Inside a carbon tube with a 31 mm bore and a 2 mm wall, something must hold the M5 × 25 stainless screw that enters square through the wall and limits how far a camera mount can turn. On two of a rig's three tubes the screw's axis is 20 mm from the open end, and a foam core begins 15 mm further in than the screw; on the third, which has no foam, it is 229 mm from either end. The wall takes most of the side load, up to 500 N when a camera housing hangs on the stop on deck. The tube floods with sea water, the screw comes out whenever the housing is removed, and nine are needed a year.

A metal nut against wet carbon would corrode or drive corrosion in its neighbours, so I turn this piece from acetal bar.

It is a plain cylinder, 30.8 mm in diameter, which slides into the 31 mm bore with 0.2 mm of play. A length of 20 mm keeps it square in the tube. Centred on the screw, it reaches 10 mm each way, so in the tubes with foam it stays 5 mm clear of that and 10 mm inside the open end. Both ends have 1 mm chamfers to start it into the bore.

The M5 thread crosses the whole diameter. About 23 mm of the screw lies in the plug and at least 18 mm of that engages, more than three diameters, which makes up for the soft thread when the screw is removed often. Since the thread runs right through and the ends are alike, the plug can go in either end first, but its thread must be turned in line with the hole in the wall. With the cross thread alone, nothing would hold or turn the plug once the screw is out: it could slide out of an open end, and in the third tube its near face lies 219 mm deep. So a second M5 thread runs from end to end through its centre, and meets the cross thread 7.5 mm from each face. There the screw loses at most 5 mm of its 23 mm, which leaves the 18 mm. An M5 rod 300 mm long, with two nuts locked together 6 mm from its tip, is screwed in up to the nuts before the stop screw comes out, and holds and turns the plug until that screw is back in.

CAD program (FreeCAD, mm):

```python
"""Aim plug."""

import FreeCAD as App
import Part
from FreeCAD import Vector

TUBE_D = 35
FOAM_D = 30.8
AIM_PLUG_L = 20


def make_aim_plug():
    """The nut of the aim's stop screw, inside the tube."""
    plug = Part.makeCylinder(FOAM_D / 2, AIM_PLUG_L, Vector(0, 0, -AIM_PLUG_L / 2))
    plug = plug.makeChamfer(1, [e for e in plug.Edges if isinstance(e.Curve, Part.Circle)])
    plug = plug.cut(Part.makeCylinder(5 / 2, 2 * TUBE_D, Vector(-TUBE_D, 0, 0), Vector(1, 0, 0)))
    # M5 from end to end, for the rod that holds and turns the plug
    plug = plug.cut(Part.makeCylinder(5 / 2, 2 * AIM_PLUG_L, Vector(0, 0, -AIM_PLUG_L)))
    return plug


result = make_aim_plug()
Part.show(result)
```
